Design the housing of a high-pressure water swivel. Two are used per robot, 60 a year.

A hollow shaft turns in it at 1,690 rpm about an upright axis. Heights count from the cover it stands on:

- Cover: 30 mm hole, 10 mm deep; four M5 threads on a 56 mm circle. A gearbox wall stands 35 mm from the axis.
- Shaft: 20 mm where it passes down through the cover.
- Roller thrust bearing: 35 mm outside, its seat at +6 mm.
- Ball bearing: 35 mm outside, +23 to +33 mm.
- Cap: closes the top. It has a 34.985 mm nose from +33.2, an M38 × 1.5 thread from +70 to +87, and a 44 mm shoulder at +90 mm.
- Water pushes the shaft down and the cap up with 3.5 kN each.
- Seal leaks collect in a groove round the nose, +42 to +47 mm, and must drain at any attitude.
- The thrust bearing is greased from outside, between +16 and +23 mm.

Bearings and cap must share one axis, or the pressure seal in the cap wears on one side. I give them one 35.01 mm bore, turned and then ground in one set-up. A grinding wheel can't finish a sharp corner at the floor at +6 mm. Its worn edge can leave a 0.5 mm radius there, and the thrust bearing, whose own edge clears only 0.3 mm, could jam above its seat. So the bore ends in a turned undercut, 35.6 mm in diameter and 1.5 mm high from the floor. The bearing's lower washer is 2.75 mm thick and stands 1.25 mm above the undercut, so the bore still centres it. The parts are wet all the time, so it is 304 stainless.

The floor at +6 mm carries the thrust bearing, and the M38 thread holds the cap. The wall between them is pulled by 3.5 kN. At the thread's relief it measures 44 over 38.4 mm, or 362 mm², so it sees only 10 MPa.

A 66 mm flange, 8 mm thick, takes the four screws and leaves 2 mm to the gearbox. Under it a 29.96 mm pilot, 4 mm long, centres the body in the cover.

Four 3 mm weep holes at +44.5 mm meet the cap's groove, so at least one of them drains it at any attitude. A 6 mm port at +18 mm takes a grease nipple.

CAD program (CadQuery, mm):

```python
"""Swivel body. One ground bore centres the bearings and the cap. The top of the cover that it stands on lies at z = 168."""

import cadquery as cq

SLIDE = 0.01
SLIP = 0.04  # clearance of a pilot or a keyed seat
CLEAR = {3: 3.4, 4: 4.5, 5: 5.5, 6: 6.6, 8: 9, 10: 11}

LID_T = 6
LID_Z = 112
LID_TOP = LID_Z + LID_T
TUB_H = 40
TUB_COVER_T = 10
TUB_TOP = LID_TOP + TUB_H + TUB_COVER_T
SWIVEL_D = 44
SWIVEL_TOP = 258
THRUST_Z = 174
SWIVEL_BORE = 35
UNDERCUT = (35.6, 1.5)  # diameter and height; the grinding wheel runs out in it, above the thrust bearing's floor
GREASE_Z = 186
WEEP_Z = 212.5
WEEP_D = 3


def turned(points):
    """Revolves (diameter, z) points about z; a third number is a 45 degree chamfer at that corner."""
    flat, corners = [cq.Vector(p[0] / 2, p[1]) for p in points], []
    for k, p in enumerate(points):
        neighbours = (flat[k - 1], flat[(k + 1) % len(flat)])
        corners += [flat[k] + (n - flat[k]).normalized() * p[2] for n in neighbours] if len(p) > 2 else [flat[k]]
    return cq.Workplane("XZ").polyline([(c.x, c.y) for c in corners]).close().revolve(360, (0, 0), (0, 1))


CAP_THREAD = (238, SWIVEL_TOP)


def weep_holes(d):
    """Four, so that one of them drains however the robot hangs"""
    along_x, along_y = [
        cq.Workplane(plane, origin=(0, 0, WEEP_Z)).circle(WEEP_D / 2).extrude(d / 2, both=True)
        for plane in ("YZ", "XZ")
    ]
    return along_x.union(along_y)


bore = SWIVEL_BORE + SLIDE
body = turned([
    (22, TUB_TOP - 4, 0.3),
    (30 - SLIP, TUB_TOP - 4, 0.5),
    (30 - SLIP, TUB_TOP),
    (66, TUB_TOP, 0.5),
    (66, TUB_TOP + 8, 0.5),
    (SWIVEL_D, TUB_TOP + 8),
    (SWIVEL_D, SWIVEL_TOP, 0.5),
    (38, SWIVEL_TOP),
    (38, CAP_THREAD[0] + 3),
    (38.4, CAP_THREAD[0] + 3),
    (38.4, CAP_THREAD[0] - 1),
    (bore, CAP_THREAD[0] - 1, 1),
    (bore, THRUST_Z + UNDERCUT[1]),
    (UNDERCUT[0], THRUST_Z + UNDERCUT[1]),
    (UNDERCUT[0], THRUST_Z),
    (22, THRUST_Z),
])

swivel_screws = (
    cq.Workplane("XY", origin=(0, 0, TUB_TOP))
    .polarArray(28, 45, 360, 4)
    .circle(CLEAR[5] / 2)
    .extrude(8)
)
grease_port = cq.Workplane("YZ", origin=(-SWIVEL_D / 2, 0, GREASE_Z)).circle(6 / 2).extrude(6)

result = body.cut(swivel_screws).cut(weep_holes(SWIVEL_D)).cut(grease_port)
```
